This shaft carries a chaff cutter's lower feed roller and, outside its right bearing, two gears. Positions are from the roller's middle, right positive.

- Bearings: 25 mm bore, rings from 119.5 to 153.5 mm at both sides, balls at 134 mm.
- Roller hubs: 25 mm bore, from 94 to 119 mm at both sides, for keys 8 mm wide.
- Roller gear: 25 mm bore, 165 to 195 mm, keyed, teeth centred at 174 mm.
- Feed gear: 25 mm bore, 198 to 232 mm, teeth centred at 207 mm. An M6 bolt across its hub at 225 mm drives the shaft and shears at 210 N·m. The gear must then turn freely but stay on.
- Worst load, as the bolt shears: 5,590 N at the roller gear's teeth and 1,090 N at the feed gear's.
- Guard: inner face at 238.5 mm.
- Quantity: 600 a year.

The overhung gears settle the material. At the right bearing the moment is 5,590 × 40 + 1,090 × 73 = 303 N·m, which is 198 MPa in a plain 25 mm bar. The roller's keyway ends 16.5 mm away and raises this to an estimated 400 MPa, still to be tested. Normalised C45 of this size yields at about 305 MPa, so the shaft is 42CrMo4, bought as bright bar already tempered to 30 HRC.

The bar is turned to length and stays 25 mm throughout, which suits every bore. Three round-ended keyways, 4 mm deep, are milled in line: two of 22 mm for the hubs and one of 25 mm for the roller gear.

A 6.2 mm cross hole takes the shear bolt. A circlip groove at 232 mm, 23.9 mm in diameter, keeps the feed gear on once the bolt has gone. The shaft ends at 236 mm, which leaves only 2.5 mm to the guard.

The model, in OpenSCAD:

```openscad
// Lower shaft.

$fn = 96;

SHAFT_D = 25;
GEAR_X = 198;
GEAR_L = 34;
CLIP_X = GEAR_X + GEAR_L;
CLIP_GROOVE = [23.9, 1.3];  // DIN 471: keeps the feed gear in place once its bolt has sheared
PAIR_X = 165;
PAIR_L = 30;
HUB_X = 94;
HUB_L = 25;
HUB_D = 56;
SHEAR_X = GEAR_X + GEAR_L - 7;
SHEAR_D = 6.2;  // an M6 bolt's plain shank drives the rollers; it shears at 210 N m
KEY_WIDTH = 8;
KEY_DEPTH = 4;
CHAMFER = 1;
LOWER_ENDS = [-158, CLIP_X + 4];
HUB_KEYS = [for (s = [-1, 1]) [s * (HUB_X + HUB_L / 2), 22]];
GEAR_KEY = [PAIR_X + PAIR_L / 2 - 1, 25];
eps = 0.01;

// A shaft along Z with keyways toward +X.
module shaft(ends, keys) {
    r = SHAFT_D / 2;
    difference() {
        rotate_extrude()
            polygon([
                [0, ends[0]],
                [r - CHAMFER, ends[0]],
                [r, ends[0] + CHAMFER],
                [r, ends[1] - CHAMFER],
                [r - CHAMFER, ends[1]],
                [0, ends[1]]
            ]);
        for (key = keys)
            keyway(key[0], key[1]);
    }
}

module keyway(z, length) {
    translate([SHAFT_D / 2 - KEY_DEPTH, 0, z])
        rotate([0, 90, 0])
            hull()
                for (s = [-1, 1])
                    translate([s * (length - KEY_WIDTH) / 2, 0, 0])
                        cylinder(d = KEY_WIDTH, h = KEY_DEPTH + eps);
}

module shear_hole(z) {
    translate([0, 0, z])
        rotate([0, 90, 0])
            cylinder(d = SHEAR_D, h = HUB_D + 4, center = true);
}

module clip_groove() {
    translate([0, 0, CLIP_X])
        linear_extrude(CLIP_GROOVE[1])
            difference() {
                circle(r = SHAFT_D);
                circle(d = CLIP_GROOVE[0]);
            }
}

difference() {
    shaft(LOWER_ENDS, concat(HUB_KEYS, [GEAR_KEY]));
    shear_hole(SHEAR_X);
    clip_groove();
}
```
